Each side of a counterweighted machine carries a stack of steel ballast plates under a folded cover. The stack's outer side needs closing.

- Datum: the rear support rod's axis, x forward, z up. The second rod is at x 316, z 0.
- The cover's outside line runs from (626, −275) up to (538, 105), back to (−45, 105) and down to (−45, −105). Its two top corners have an outside radius of 6 mm.
- The stack's underside is stepped: level at z −100 back from x 265, and at z −270 ahead of it.
- An M16 bolt with a 60 mm washer enters each rod and must clamp the stack through this part. The rods end 4 mm inside the stack's outer surface.
- Outdoors, in public view. 300 a year.

The ballast itself backs this sheet over almost its whole area, so it needs little stiffness of its own. I use 3.04 mm DC01, laser-cut flat and painted black after it is welded to the cover.

The outline follows the cover's outside line, with 6 mm radii at the two top corners so that the edges run flush. Below, it follows the step about 5 mm outside the stack, with 3 mm radii at the step's two corners.

Two 17.5 mm holes pass the M16 bolts. Because the rods stop short of the stack's surface, the washers press this sheet onto the plates and not onto the rod ends. The bolts therefore hold both the cover and the ballast tight.

CAD program (build123d, mm):

```python
"""Ballast box face, drawn flat: x forward, y up (the brief's z). The brief's datum, the rear rod's axis, is at (-2010, 489)."""

import math
from functools import cache
from build123d import *

def tan(degrees):
    return math.tan(math.radians(degrees))


T3 = 3.04
CLEAR = {3: 3.4, 4: 4.5, 6: 6.6, 8: 9, 10: 11, 12: 13.5, 16: 17.5}  # clearance holes, ISO 273
NOTCH = (-1382, 209)  # foot of the chassis side's raked rear edge; the box's front runs 1 mm behind that edge
RAKE = 13
MAST_TAIL_X = -2055
BOX_TOP, BOX_STEP, BOX_BOTTOM, BOX_STEP_X = 594, 384, 214, -1750
BALLAST_RODS = [(-2010, 489), (-1694, 489)]


def contour(*corners):
    """A face with straight sides; a third number is the radius at that corner."""
    with BuildSketch() as sketch:
        Polygon(*[corner[:2] for corner in corners], align=None)
        for x, y, *radius in corners:
            if radius:
                fillet(sketch.vertices().sort_by_distance((x, y, 0))[0], radius[0])
    return sketch.sketch


def holes(d, points):
    with Locations(*points):
        Hole(d / 2)


def rake_x(z):
    return NOTCH[0] - (z - NOTCH[1]) * tan(RAKE)


def box_line():
    """Front, top and rear of the ballast box."""
    return [(rake_x(BOX_BOTTOM) - 1, BOX_BOTTOM), (rake_x(BOX_TOP) - 1, BOX_TOP, T3), (MAST_TAIL_X, BOX_TOP, T3), (MAST_TAIL_X, BOX_STEP)]


@cache
def make_ballast_box_face():
    with BuildPart() as face:
        extrude(contour(*[(x, z, *[r + T3 for r in radius]) for x, z, *radius in box_line()], (BOX_STEP_X, BOX_STEP, 3), (BOX_STEP_X, BOX_BOTTOM, 3)), T3)
        holes(CLEAR[16], BALLAST_RODS)
    return face.part


result = make_ballast_box_face()
```
